This lid closes a drone's parachute canister in sun and light rain, and must leave by itself when the packed canopy is pushed up with as much as 148 N. The canister is 112 mm outside with a 109.6 mm bore, and its rim is notched 5 mm wide and 9 mm deep at three places for the bridle; measured from the rim, the pack stands 19.4 mm high and 104 mm wide. The lid must stay on in flight without any latch, and a 1.5 mm tether has to tie it to the canopy so that it doesn't fall on anyone. The yearly number is 20.

Without a latch, friction has to hold the lid, and it must be even all round or the lid will jam. A short plug with a standard 107 x 1.5 mm O-ring does that. The ring sits in a groove that leaves 1.3 mm to the bore, so it is squeezed by about 13 %. The plug is only 5 mm deep, so the ring lets go early in the stroke.

ASA stands the sun, and printing suits this small number. The cap prints on its top. The lower flank of the groove and the step inside are therefore sloped, and need no support.

Outside it is 116 mm across, so its edge overhangs the canister by 2 mm and sheds rain past the rim. The notches stay open beneath. The 21 mm height and 1.6 mm roof leave 19.4 mm for the pack. Two 1.9 mm holes in the side take the tether, threaded out and in again.

The model, in FreeCAD:

```python
"""Parachute cap. A plug that its O-ring keeps in until the canopy pushes it out. z = 0 lies on the canister's rim."""

import FreeCAD as App
import Part
from FreeCAD import Vector

WALL = 1.2  # of printed covers
PLAY = 0.2  # on the radius, round the plug and round the tether
CAN_D = 112
CAP_D = 116
CAP_H = 21
CAP_TOP = 1.6
CAP_SPIGOT = 5
CAP_SEAL = 107
TETHER_TURN, TETHER_D, TETHER_ZS = 285, 1.5, (3, 17)


def turned(*profile):
    """A body of revolution about z, from points (radius, z)."""
    points = [Vector(x, 0, z) for x, z in profile]
    face = Part.Face(Part.makePolygon(points + points[:1]))
    return face.revolve(Vector(0, 0, 0), Vector(0, 0, 1), 360)


r, spigot, bore = CAP_D / 2, CAN_D / 2 - WALL - PLAY, CAP_SEAL / 2 - WALL
groove = [(spigot, -1.5), (CAP_SEAL / 2, -1.5), (CAP_SEAL / 2, -3), (spigot, -4)]  # one flank is sloped, to print without support
cap = turned((0, CAP_H), (r - 1, CAP_H), (r, CAP_H - 1), (r, 0), (spigot, 0), *groove, (spigot, 0.5 - CAP_SPIGOT), (spigot - 0.5, -CAP_SPIGOT), (bore, -CAP_SPIGOT),
             (bore, 0), (r - WALL, r - WALL - bore), (r - WALL, CAP_H - CAP_TOP), (0, CAP_H - CAP_TOP))
for z in TETHER_ZS:
    hole = Part.makeCylinder(TETHER_D / 2 + PLAY, 7, Vector(r - 6, 0, z), Vector(1, 0, 0))
    cap = cap.cut(hole.rotated(Vector(0, 0, 0), Vector(0, 0, 1), TETHER_TURN))

result = cap
Part.show(result)
```
